- Joins the nozzle of a water cannon to its barrel; the nozzle must unscrew for cleaning, yet never by itself.
- Datum: the barrel's end face, on the jet's axis, with lengths forward.
- The barrel is a stainless casting, 110 outside and 98 inside at its end. The part is welded to it.
- The nozzle body, 130 outside, seats at 10 and has an internal thread M112 × 2 up to 30. Its O-ring lies in its own groove, 112 to 120 across, and needs a flat face.
- Flow straighteners inside the nozzle, 103.6 across, must be stopped from sliding back past 30.
- Load: up to 18 kN pulling the nozzle forward at 16 bar, with vibration.
- 40 a year.

Welded to a stainless barrel and always wet, this is 304 as well, turned from hollow bar. The 98 mm bore continues the barrel's without a step.

A flange 136 mm across and 10 mm thick gives the O-ring its flat face. The thread M112 × 2 runs from 16 to 30 mm, ahead of a relief of 109.2 mm, just under the thread's root, so the nozzle screws fully home. The relief is the weakest section: 18 kN over 1,820 mm² is 10 MPa.

Against loosening, the flange has four M4 threads on a 126 mm circle. Screws driven from behind press on the nozzle's rim and load its thread; backing them off frees it. Glue would hold too, but not come apart in the field.

The front end stops at 30 mm. Its rim overlaps the straighteners by 2.8 mm and keeps them in place.

The part in CadQuery (millimetres):

```python
"""Muzzle. z runs forward along the jet's axis from the axis on which the barrel tilts; the barrel's end face, the brief's datum, lies at z = 222."""

import cadquery as cq

BARREL_END = 222
NOZZLE_AT = 232
NOZZLE_THREAD = (112, 2, 20)

THREAD_R, THREAD_END = NOZZLE_THREAD[0] / 2, NOZZLE_AT + NOZZLE_THREAD[2]
MUZZLE_FLANGE = 136

# flange
piece = (
    cq.Workplane("XY", origin=(0, 0, BARREL_END))
    .circle(MUZZLE_FLANGE / 2)
    .extrude(NOZZLE_AT - BARREL_END)
    .faces("<Z").edges().chamfer(1)
    .faces(">Z").edges().chamfer(0.5)
)

# undercut and nozzle thread
piece = (
    piece
    .faces(">Z").workplane()
    .circle(54.6)
    .extrude(6)
    .faces(">Z").workplane()
    .circle(THREAD_R)
    .extrude(THREAD_END - NOZZLE_AT - 6)
    .faces(">Z").edges().chamfer(1.5)
)

# bore
piece = piece.faces(">Z").workplane().hole(2 * 49)

# the screws bear on the nozzle body and lock its thread
result = (
    piece
    .faces("<Z").workplane(origin=(0, 0, BARREL_END))
    .polarArray(126 / 2, 45, 360, 4)
    .hole(4)
)
```
